This part closes the nose of a floor scrubber's frame and carries its steering pivot. Datum: the pivot's axis, x ahead, y left, in mm.
- Frame rails: inner faces at y ±318. Room from x −250 to 345.
- Pivot housing, from below: 78 spigot, four M10 threads on a 106 circle at 45°.
- Wheel load 4 kN upward, 12 kN in jolts. Two 40 mm square tubes cross underneath at x ±90.
- A 20 mm steering shaft at x 169; its flange bearing on top takes M10 bolts at y ±45.
- Two 16 mm steering stops at (−5, ±95), 2 kN each, struck 12 mm above the plate.
- A chain idler's M10 bolt, adjustable from (136, 61) to (124, 31).
- M12 switches at (50, ±60), a 22 mm sounder at (180, −290), a 12 mm grommet at (40, −272).
- A plastic cowl's M8 feet at (270, ±200), which shift with heat.
- 400 a year.

Nearly everything here is a hole in one plane, so I laser-cut a flat S235 plate and weld it between the rails, 636 mm wide. It runs from x −110, the rear tube's outer edge, to 295, which is 25 mm past the cowl's feet.

Alone it could not carry the jolts: 12 kN × 636/4 on the 290 mm that the spigot and shaft holes leave gives 395 MPa at 10 mm. The cross tubes have to take the bending, and the plate spreads the load to them. Its 10 mm gives the bearing's M10 bolts one diameter of thread, tapped straight in. A stop pin is struck 17 mm above the plate's mid-thickness, so it presses on its hole's edge with 2,000/(16 × 10) + 6 × 2,000 × 17/(16 × 10²) = 140 MPa, still under the 235 MPa at which the plate yields.

The housing's bolts drop through 11 mm holes. The idler gets an 11 mm slot, 32 mm between end centres. The cowl's M8 bolts get 14 mm holes, so the moulding can move.

The model, in CadQuery:

```python
"""Steering plate. Its origin is on the kingpin's axis."""

import math
import cadquery as cq

BOTH = (-1, 1)  # right, left
sind, cosd = ((lambda angle, f=f: f(math.radians(angle))) for f in (math.sin, math.cos))
COWL_BOLT = (1420, 200)
CONTROL_HOLE = {"lever": 22.3, "key": 22.3, "dial": 22.3, "button": 22.3, "lamp": 22.3, "gauge": 52.3}
CLEAR = {3: 3.4, 4: 4.5, 5: 5.5, 6: 6.6, 8: 9, 10: 11, 12: 13.5}
WIDE_HOLE = {6: 11, 8: 14}
RAIL = (40, 80, 3)
RAIL_Y = 338
RAIL_IN = RAIL_Y - RAIL[0] / 2
STEER_PLATE_X, STEER_PLATE_T = (1040, 1445), 10
WHEELBASE = 1150
HOUSING_D = 78
HOUSING_PCD = 106
STOP_ARM_HALF = 18
STOP_R = 95
STOP_PIN = (16, 30)
CHAIN_PITCH = 9.525
CHAIN_LINKS = 74
IDLER = (10, 30, 14)
IDLER_ALONG = 103
IDLER_SLOT = 30
TEETH = (57, 15)
STEER_TURNS = 270  # of the wheel, to each side
STEER_LOCK = STEER_TURNS * TEETH[1] / TEETH[0]  # 71 degrees: it turns about its inner rear wheel
SWITCH_R = 78
VANES = {-50: 10, 50: 40}  # by each switch's angle, the degrees of steering at which its vane leaves it
SWITCH_LEAD = (1190, -272)  # its cable's hole in the steering plate
STEER_D = 20
UNIT_BOLT = 45
SOUNDER_AT = (1330, -290)  # horn and reverse alarm, facing the floor
GROMMET_HOLES = (18, 12)


def polar(radius, angle):
    return cq.Vector(radius * cosd(angle), radius * sind(angle), 0)


def circle_of(count, radius, first=0):
    return [polar(radius, first + 360 * k / count) for k in range(count)]


def pitch_radius(teeth):
    return CHAIN_PITCH / 2 / sind(180 / teeth)


CHAIN_FREE = CHAIN_LINKS - sum(TEETH) / 2
CHAIN_CENTRES = round(CHAIN_PITCH / 4 * (CHAIN_FREE + math.sqrt(CHAIN_FREE ** 2 - 2 * ((TEETH[0] - TEETH[1]) / math.pi) ** 2)), 1)
HOUSING_BOLTS = circle_of(4, HOUSING_PCD / 2, 45)
STOP_PINS = [polar(-STOP_R, hand * (STEER_LOCK + math.degrees(math.asin((STOP_ARM_HALF + STOP_PIN[0] / 2) / STOP_R)))) for hand in BOTH]
SWITCH_SPOTS = [polar(SWITCH_R, angle) for angle in VANES]
CHAIN_LEAN, CHAIN_PLATE = math.degrees(math.asin((pitch_radius(TEETH[0]) - pitch_radius(TEETH[1])) / CHAIN_CENTRES)), 4.1  # of its straight runs; half the height of its plates
IDLER_AT = polar(pitch_radius(TEETH[0]) + CHAIN_PLATE + IDLER[1] / 2, 90 - CHAIN_LEAN) + polar(IDLER_ALONG, -CHAIN_LEAN)  # on a new chain

rear, front = (x - WHEELBASE for x in STEER_PLATE_X)
plate = (
    cq.Workplane("XY", origin=(rear, 0, 0))
    .box(front - rear, 2 * RAIL_IN, STEER_PLATE_T, centered=(False, True, False))
    .faces(">Z").workplane(origin=(0, 0, 0))
    .hole(HOUSING_D + 0.4)
    .pushPoints(HOUSING_BOLTS).hole(CLEAR[10])
    .pushPoints(STOP_PINS).hole(STOP_PIN[0] + 0.2)
    .pushPoints([(SOUNDER_AT[0] - WHEELBASE, SOUNDER_AT[1])]).hole(CONTROL_HOLE["button"])
    .pushPoints([(CHAIN_CENTRES, 0)]).hole(STEER_D + 16)
    .pushPoints([(CHAIN_CENTRES, hand * UNIT_BOLT) for hand in BOTH]).hole(10)
    .pushPoints([(COWL_BOLT[0] - WHEELBASE, hand * COWL_BOLT[1]) for hand in BOTH]).hole(WIDE_HOLE[8])
    .pushPoints(SWITCH_SPOTS).hole(12.5)
    .pushPoints([IDLER_AT - polar(IDLER_SLOT / 2 - 1, 90 - CHAIN_LEAN)])
    .slot2D(IDLER_SLOT + 2 + CLEAR[10], CLEAR[10], 90 - CHAIN_LEAN)
    .cutBlind(-STEER_PLATE_T)
    .pushPoints([(SWITCH_LEAD[0] - WHEELBASE, SWITCH_LEAD[1])]).hole(GROMMET_HOLES[1])
)

result = plate
```
